The inboard bearing of each drive wheel needs a cover that keeps grease in and water out while the shaft passes through to the gearbox.

Take the housing's end face as zero. The housing bore is 110 mm, and the bearing's outer ring lies 13 mm inside. That ring must be free to float 1 mm towards you, because the other bearing locates the shaft. Four M8 threads sit on a 125 mm circle. The shaft carries a 70 mm sleeve turning at 16 rpm, for a 70 x 90 x 10 lip seal. Outside, the gearbox's 85 mm hollow shaft begins at 14 mm and its case at 24 mm. The cover takes no thrust. 120 a year.

Everything here is round, so it is turned from heavy C45 tube, drilled and blackened.

A 109.9 mm spigot centres it in the housing. The spigot reaches 12 mm in and stops 1 mm short of the bearing's outer ring, which is the float asked for. Its mouth is bored to 98 mm to stay clear of the turning inner parts.

The seal presses into a 90 mm seat from the bearing side, against a 3 mm lip with an 80 mm hole. That lip keeps it from walking out towards the gearbox.

The flange is 142 mm in diameter and 11 mm thick. It ends 3 mm short of the hollow shaft. The M8 heads add 8 mm and still clear the gearbox case by 5 mm, so they need no counterbores.

CAD program (build123d, mm):

```python
"""Inner cap. Z runs from the wheel's middle towards the gearbox; the housing's end face, the brief's zero, is at z = 132."""

import math
from build123d import *

CLEAR = {3: 3.4, 4: 4.5, 5: 5.5, 6: 6.6, 8: 9, 10: 11, 12: 13.5, 16: 17.5}  # clearance holes for metric screws
DRIVE_W = 180
WHEEL_SEAL = (70, 90, 10)  # DIN 3760
DRIVE_BEARING, BEARING_AT, FLOAT = (60, 110, 28), DRIVE_W / 2, 1  # 22212; the inboard one floats, and is greased for life
HOUSING_D = 140
HOUSING_OUT = BEARING_AT + 42
SEAL_LIP = (80, 3)
CAP_T = 11
CAP_PCD = 125
CAP_BORE = 98
CAP_DOME = (70, 5)
CAP_POCKET = (50, 8)
Z = Vector(0, 0, 1)
CUT = Mode.SUBTRACT


def rod(d, z0, z1, points=((0, 0),), mode=Mode.ADD):
    with Locations(*[(x, y, (z0 + z1) / 2) for x, y in points]):
        Cylinder(d / 2, abs(z1 - z0), mode=mode)


def bore(d, z0, z1, points=((0, 0),)):
    rod(d, z0, z1, points, CUT)


def rims(part, *where):
    """The circular edges about z at each (diameter, height)."""
    return [e for e in part.edges().filter_by(GeomType.CIRCLE) if any(abs(2 * e.radius - d) < 0.005 and (e.arc_center - Z * z).length < 0.005 for d, z in where)]


def circle_of(pcd, count, start=0):
    return [(pcd / 2 * math.cos(a), pcd / 2 * math.sin(a)) for a in (math.radians(start + 360 * k / count) for k in range(count))]


play = 2 * FLOAT
sealed = True

spigot, tip, top = DRIVE_BEARING[1] - 0.1, BEARING_AT + DRIVE_BEARING[2] + play, HOUSING_OUT + CAP_T
with BuildPart() as cap:
    rod(spigot, tip, HOUSING_OUT)
    rod(HOUSING_D + 2, HOUSING_OUT, top)
    if sealed:
        step = top - SEAL_LIP[1] - WHEEL_SEAL[2] - 1
        bore(CAP_BORE, tip, step)
        bore(WHEEL_SEAL[1], tip, top - SEAL_LIP[1])
        bore(SEAL_LIP[0], tip, top)
        chamfer(rims(cap, (WHEEL_SEAL[1], step)), 1)
    else:
        rod(CAP_DOME[0], top, top + CAP_DOME[1])
        bore(CAP_BORE, tip, HOUSING_OUT)
        bore(CAP_POCKET[0], tip, HOUSING_OUT + CAP_POCKET[1])
        bore(8, tip, top + CAP_DOME[1])  # M8 x 1 for the grease nipple
    chamfer(rims(cap, (spigot, tip), (HOUSING_D + 2, top)), 1)
    bore(CLEAR[8], HOUSING_OUT, top, circle_of(CAP_PCD, 4, 45))

result = cap.part
```
